- 20,000 a year are needed of the seal between the two shells of an outdoor control unit.
- Datum: the lower rim's plane. The upper rim lies 13 mm above it, and hard stops at four screws hold that gap.
- Both rims are about 2.7 mm thick. Their outer edge is a rounded square of half sizes 100 by 103 mm: a superellipse of power 3 in the near half and 3.8 in the far half.
- A spigot on the lower shell stands inside the gap. Its outline has the same powers, and half sizes 2.9 mm smaller at 1 mm below the datum: it lies 2.9 mm in from that edge along the sides, and 3.4 mm at the far corners. It leans inward by 0.03 mm per mm of height.
- It keeps out driving rain and hose spray, in full sun and pool air.
- The joint is opened for repairs and must seal again.

A 13 mm gap is too high for a cord, and the joint must seal again after opening. So the seal is a solid band of silicone, which keeps its spring in sun and heat. It is pressed in a two-part mould.

- The free height is 14.6 mm, so each rim bites 0.8 mm into it. That is 11%, enough to take up warp in moulded rims, and the hard stops prevent more.
- Force: 11% of a modulus near 2.5 MPa is 0.27 MPa. Over 2.7 mm of rim and about 700 mm of length that is some 510 N, or about 130 N per screw.
- The inside follows the spigot's slope without a gap, so the band can't buckle inward.
- The outside stands 0.5 mm beyond the shells and hides a small mismatch between them.
- The section is 3.4 to 3.8 mm thick along the sides, and up to 4.5 mm at the far corners.

The part in CadQuery (millimetres):

```python
"""Unit band. The dark seal between the halves. The lower rim's plane, the brief's datum, lies at z = -56."""

import math
import cadquery as cq

FULLNESS = 3
FAR_FULLNESS = 3.8
UNIT_TOP = [(-43, 100, 103), (-30, 99, 101.5), (-17, 96, 97.5), (-7, 91, 91.5), (0, 85, 84)]  # z, half width, half length
UNIT_BACK = [(-56, 100, 103), (-69, 97.5, 100.5), (-82, 91.5, 95), (-92, 83, 87)]
SQUEEZE = 0.8  # of the band at each rim


def polar(r, angle):
    return r * math.cos(math.radians(angle)), r * math.sin(math.radians(angle))


def cushion(a, b, z, far=FAR_FULLNESS):
    """The unit's plan: between an ellipse and a square, and fuller at its far corners."""
    points = []
    for x, y in (polar(1, angle) for angle in range(0, 360, 15)):
        power = far if y > 0 else FULLNESS
        reach = (abs(x) ** power + abs(y) ** power) ** (-1 / power)
        points.append(cq.Vector(a * x * reach, b * y * reach, z))
    return cq.Wire.assembleEdges([cq.Edge.makeSpline(points, periodic=True)])


def cushion_block(a, b, z0, z1, slope=0):
    rims = [cushion(a - abs(z - z0) * slope, b - abs(z - z0) * slope, z) for z in (z0, z1)]
    return cq.Workplane(obj=cq.Solid.makeLoft(rims, ruled=True))


(low, a, b), high = UNIT_BACK[0], UNIT_TOP[0][0]
band = cushion_block(a + 0.5, b + 0.5, low - SQUEEZE, high + SQUEEZE)
band = band.cut(cushion_block(a - 2.9, b - 2.9, low - 1, high + 1, 0.03))

result = band
```
